Bottles and their hoses stand right behind our washer, above its mains connections. Drips must not run into those.

Datum: the centre of the mains inlet on the rear panel, x to the side where the switch is, z up, y out from the panel. The inlet's flange is 35.5 wide and 49 high. The voltage selector is at x = 39, z = 6, in a 14 x 9 opening. The switch is at x = 83, z = 10; its rocker is 10 wide and its bezel 15 x 21. None of them stands out more than 6 mm with its screws, apart from the plug. That stands out 27 mm, from x = -13 to 3, with its top at z = 13. M3 screws enter the panel at x = -25 and 56, z = 40.5. The cover's edge hangs at z = 46, and a bottle stands 20 mm from the panel. The plug faces the niche between two bottles, where 42 mm are free from x = -16 to 6.

The part can be touched, so it must be earthed through its screws. Salty drips, no load. 400 a year.

Salt drips would creep under paint, and paint would also insulate the screws. Bare stainless 304 avoids both. The hood is a 1.5 mm strip, cut by laser and folded once.

One strip 121 mm wide covers all three fittings, from x = -33 to 88. That takes in the whole rocker; the last 2.5 mm of the switch's bezel lies outside.

The upright leg sits flat on the panel under two M3 screws and ends at z = 45.5, just below the cover's edge. The roof stands out about 16 mm, some 10 mm past the fittings, and still clears the bottle. It falls 15 degrees, so drips run off its front edge and not back to the panel. That edge stays about 4 mm above the inlet's flange, so the plug goes in freely. But the plug reaches 11 mm further out than that edge, so drips off it would land on the plug and could run back into the inlet. So the roof has a tongue at the same slope, from x = -16 to 6 and out to 30 mm from the panel: 3 mm past the plug at both sides and in front, and, straight out, about 12 mm short of the bottles. Its tip stays 12 mm above the plug. The rinse bottle's two level leads hang in the same niche and would touch the tip, so the designer of the wiring is asked to hang them 5 mm further out at that height. The roof's corners, inner and outer, are rounded to 4 mm for the hands that reach there.

CAD program (CadQuery, mm):

```python
"""Drip hood. Over the inlet, the selector and the switch; y = 0 is the rear panel, and the inlet's centre is at x = 57, z = 56."""

import math
import cadquery as cq


def sin(degrees):
    return math.sin(math.radians(degrees))


def cos(degrees):
    return math.cos(math.radians(degrees))


CLEAR = {2.5: 2.9, 3: 3.4, 4: 4.5, 5: 5.5}
BASE_Z, STEEL, STEEL_R = 7, 1.5, 1.5
FLOOR_Z = BASE_Z + STEEL
BOARD_POST = 75
BOARD_SHELF_Z = FLOOR_Z + BOARD_POST
BOARD_SHELF_SCREWS = [(x, BOARD_SHELF_Z + 13) for x in (32, 113)]
DRIP_HOOD_X, DRIP_HOOD_Z, DRIP_HOOD_REACH, DRIP_HOOD_FALL = (24, 145), (89.5, 101.5), 16, 15
DRIP_TONGUE_X, DRIP_TONGUE = 52, (22, 30.5)  # over the plug: its middle, and its width and reach


mid, (z0, z1) = STEEL / 2, DRIP_HOOD_Z
width = DRIP_HOOD_X[1] - DRIP_HOOD_X[0]
middle_x = sum(DRIP_HOOD_X) / 2

# The section's corners, sharp at the bend
miter = mid * math.tan(math.radians((90 - DRIP_HOOD_FALL) / 2))
inside, outside = (STEEL, z0 + miter), (0, z0 - miter)
tip_y = mid + DRIP_TONGUE[1] * cos(DRIP_HOOD_FALL)
tip_z = z0 - DRIP_TONGUE[1] * sin(DRIP_HOOD_FALL)
dy, dz = mid * sin(DRIP_HOOD_FALL), mid * cos(DRIP_HOOD_FALL)

hood = (
    cq.Workplane("YZ", origin=(DRIP_HOOD_X[0], 0, 0))
    .polyline([(0, z1), outside, (tip_y - dy, tip_z - dz), (tip_y + dy, tip_z + dz), inside, (STEEL, z1)])
    .close()
    .extrude(width)
    .edges(cq.selectors.NearestToPointSelector((middle_x, *inside)))
    .fillet(STEEL_R)
    .edges(cq.selectors.NearestToPointSelector((middle_x, *outside)))
    .fillet(STEEL_R + STEEL)
)

roof = cq.Plane(origin=(0, mid, z0), xDir=(1, 0, 0), normal=(0, sin(DRIP_HOOD_FALL), cos(DRIP_HOOD_FALL)))  # y runs down the roof
tongue = (
    cq.Workplane(roof)
    .center(DRIP_TONGUE_X, DRIP_HOOD_REACH)
    .box(DRIP_TONGUE[0], DRIP_TONGUE[1], 2 * STEEL, centered=(True, False, True))
)
beyond = (
    cq.Workplane(roof)
    .center(DRIP_TONGUE_X, DRIP_HOOD_REACH)
    .box(2 * DRIP_HOOD_X[1], DRIP_TONGUE[1], 2 * STEEL, centered=(True, False, True))
    .cut(tongue)
)
hood = hood.cut(beyond)  # only the tongue reaches past the plug
hood = (
    hood.edges()
    .filter(lambda e: e.Center().y > DRIP_HOOD_REACH - 2 and abs(e.Length() - STEEL) < 0.01)
    .fillet(4)
)

screws = cq.Workplane("XZ").pushPoints(BOARD_SHELF_SCREWS).circle(CLEAR[3] / 2).extrude(-STEEL)
result = hood.cut(screws)
```
